A plate closes a moving plastic arm from above and carries the drive that swings a needle holder. Sizes are from the swing axis, y forward; x is to the side.

- Arm: four tapping screws of 2.9 mm at (±21.5, -79) and (±21, -18).
- Gear wheel on a 4 mm pin, nominally at (0, -48.35). A belt joins it to the swing axis and must be tensioned by ±1 mm.
- Motor: 16 mm pilot, M3 screws at x = ±22. Its pinion must keep 18.0 mm from the pin, behind it.
- Valve: M2.5 screw at (4, -19), 2 mm peg at (-13, -39).
- Circuit board: posts at (±13, 12). Tube clamp: post at (-12, 46).
- Home sensor: under the circuit board at (0, 13). It must see the swing axis' pulley, which turns below the plate.
- A flat cable, 15 mm wide, lies along x = -36 from y = -82 to 27, with a clip at y = -76.
- A 16 mm clip turns on the swing axis at this level.
- Belt pull 29 N at most. Light weight counts, as it moves.
- 1,000 a year.

The gear needs a fixed centre distance while the belt needs an adjustable one. So motor and wheel pin share this plate, and the whole plate slides. Its four screw slots are 5.2 mm long for 3.2 mm of width, which gives ±1 mm. Tensioning the belt leaves the 18 mm between pinion and wheel untouched.

Aluminium 5052, 3 mm thick, is light, holds a pressed pin and takes M3 threads for the motor. At this volume laser cutting needs no tool. The beam isn't accurate enough for the gear, so the pilot and pin seats are reamed in one jig, where the small holes are drilled and tapped too.

The outline follows the arm. A ledge on one side, 25 mm wide, carries the flat cable, and an extension in front carries the tube clamp. Round the swing axis a 19 mm opening clears the 16 mm clip at either end of the adjustment. From it a slot 8.4 mm wide runs forward to y = 17.2, through which the home sensor sees the pulley.

CAD program (FreeCAD, mm):

```python
"""Arm cover. It carries the motor and the wheel's pin, and slides on its screws to tension the belt. Its ledge carries the flat cable and the tubes' clamp.
Here the swing axis stands at x = 0, y = 314, and the plate's underside lies at z = 169."""

import FreeCAD as App
import Part
from FreeCAD import Vector
from math import acos, atan2, cos, hypot, pi, sin

DEPTH = 435
Z_Y = 216
Z_ROD_X = (-21, 21)
TENSION = 1
LEAD_IN = 0.4
PIVOT_CLIP = (8, 16, 1)
LEDGE_X = (-46, -21)
LEDGE_Y = (231, 365)
ARM_CLAMP_AT = (-12, 360)
THETA_Y = 314
ARM_Z = (148, 169)
ARM_NOSE = 24.5
ARM_TOP = ARM_Z[1] + 3
MODULE = 0.5
PINION_TEETH = 18
WHEEL_TEETH = 54
THETA_BELT_CENTRES = 48.35
WHEEL_Y = THETA_Y - THETA_BELT_CENTRES
THETA_MOTOR_Y, THETA_EARS = WHEEL_Y - MODULE * (PINION_TEETH + WHEEL_TEETH) / 2, 22
ARM_SCREWS = [(-21.5, 235), (21.5, 235), (-21, 296), (21, 296)]
VALVE_SCREW = (4, 295)
VALVE_PIN = (-13, 275)
ARM_STANDOFFS = [(-13, 326), (13, 326)]
THETA_SENSOR_Y = THETA_Y + 13
THICKNESS = ARM_TOP - ARM_Z[1]


def about(middle, size):
    return middle - size / 2, middle + size / 2


def rect(u, v):
    """A plate between two pairs of limits."""
    return Part.makeBox(u[1] - u[0], v[1] - v[0], THICKNESS, Vector(u[0], v[0], ARM_Z[1]))


def disc(d, at):
    return Part.makeCylinder(d / 2, THICKNESS, Vector(at[0], at[1], ARM_Z[1]))


def wrap(*wheels):
    """A plate with the outline that a taut band takes round circles (x, y, radius), given anticlockwise."""
    rim = lambda c, a: Vector(c[0] + c[2] * cos(a), c[1] + c[2] * sin(a), ARM_Z[1])
    pairs = list(zip(wheels, wheels[1:] + wheels[:1]))
    leave = [atan2(b[1] - a[1], b[0] - a[0]) - acos((a[2] - b[2]) / hypot(b[0] - a[0], b[1] - a[1])) for a, b in pairs]
    edges = []
    for (a, b), arrive, go in zip(pairs, leave[-1:] + leave, leave):
        edges.append(Part.Arc(rim(a, arrive), rim(a, arrive + (go - arrive) % (2 * pi) / 2), rim(a, go)).toShape())
        edges.append(Part.LineSegment(rim(a, go), rim(b, go)).toShape())
    return Part.Face(Part.Wire(edges)).extrude(Vector(0, 0, THICKNESS))


WHEEL_PIN = 4
ARM_COVER_TAPS = {3: [(x, THETA_MOTOR_Y) for x in about(0, 2 * THETA_EARS)], 2.5: [VALVE_SCREW]}
ARM_COVER_DRILLED = {2.1: [VALVE_PIN], 4.2: [*ARM_STANDOFFS, ARM_CLAMP_AT]}
ARM_COVER_REAMED = {16.05: (0, THETA_MOTOR_Y), WHEEL_PIN - 0.02: (0, WHEEL_Y)}

arm = wrap((0, Z_Y, 10), (Z_ROD_X[1], Z_Y, 6.5), (0, THETA_Y, ARM_NOSE), (Z_ROD_X[0], Z_Y, 6.5))
arm = arm.common(rect((-30, 30), (Z_Y + 13, DEPTH)))

# The ledge, with an arm for the clamp; its corners at LEDGE_X[1] stay sharp
ledge = rect(LEDGE_X, LEDGE_Y).fuse(rect((LEDGE_X[0], ARM_CLAMP_AT[0] + 5), about(ARM_CLAMP_AT[1], 10))).removeSplitter()
corners = [e for e in ledge.Edges if e.BoundBox.ZLength > 1 and abs(e.CenterOfMass.x - LEDGE_X[1]) > 0.1]
ledge = ledge.makeFillet(3, corners)

cover = arm.fuse(ledge).removeSplitter()
cover = cover.cut(disc(PIVOT_CLIP[1] + 1 + 2 * TENSION, (0, THETA_Y)))
cover = cover.cut(rect(about(0, 8.4), (THETA_Y, THETA_SENSOR_Y + 4.2)))
for x, y in ARM_SCREWS:
    cover = cover.cut(wrap((x, y - TENSION, 1.6), (x, y + TENSION, 1.6)))

for d, places in (*ARM_COVER_TAPS.items(), *ARM_COVER_DRILLED.items()):
    for at in places:
        cover = cover.cut(disc(d, at))
for d, at in ARM_COVER_REAMED.items():
    cover = cover.cut(disc(d, at))
    cover = cover.cut(Part.makeCone(d / 2, d / 2 + LEAD_IN, LEAD_IN, Vector(at[0], at[1], ARM_TOP - LEAD_IN)))

result = cover.removeSplitter()
Part.show(result)
```
